- Job: give ruler blanks a straight line to lie against while a laser marks them from above. It serves the first metre; separate stops continue the line.
- Datum: the contact line on the deck, from the fence's near end.
- Deck: flat 5 mm aluminium plate with M5 threads at 50, 500 and 950 mm, 15 mm in front of the line. The deck ends 43 mm in front of it.
- Blanks: 28 mm high, pushed on by hand with about 50 N. Nothing may stand above them.
- Clean, dry surface; blanks are anodised and must not be scratched.
- 30 a year.

An angle gives both faces the job needs: one lies on the deck and takes the screws, the other stands up as the line. Standard 25 x 25 x 3 mm angle in 6063 is sawn to 1,000 mm, drilled and deburred; a burr on a sawn end would scratch the blanks.

The upright leg is 25 mm high, so it ends 3 mm below the top of the blanks. Three 5.5 mm holes sit 15 mm from the contact face. Their clearance lets the fence be set straight before the M5 screws are tightened.

A 50 N push at the top edge, spread over 100 mm of length, bends the 3 mm leg with 50 x 22 / (100 x 3² / 6) = 7 MPa. A thicker bar would gain nothing.

The part in CadQuery (millimetres):

```python
"""Fence, drawn turned half round: x runs from its far end, y from the contact line towards the front."""

import cadquery as cq

CLEAR = {3: 3.4, 4: 4.5, 5: 5.5, 6: 6.6, 8: 9}
FENCE_L = 1000
FENCE = 25
FENCE_T = 3
FENCE_HOLES = (50, 500, 950)
FENCE_EDGE = 15

fence = (
    cq.Workplane("YZ")
    .polyline([(0, 0), (FENCE, 0), (FENCE, FENCE_T), (FENCE_T, FENCE_T), (FENCE_T, FENCE), (0, FENCE)])
    .close()
    .extrude(FENCE_L)
)
holes = (
    cq.Workplane("XY")
    .pushPoints([(x, FENCE_EDGE) for x in FENCE_HOLES])
    .circle(CLEAR[5] / 2)
    .extrude(FENCE_T)
)

result = fence.cut(holes)
```
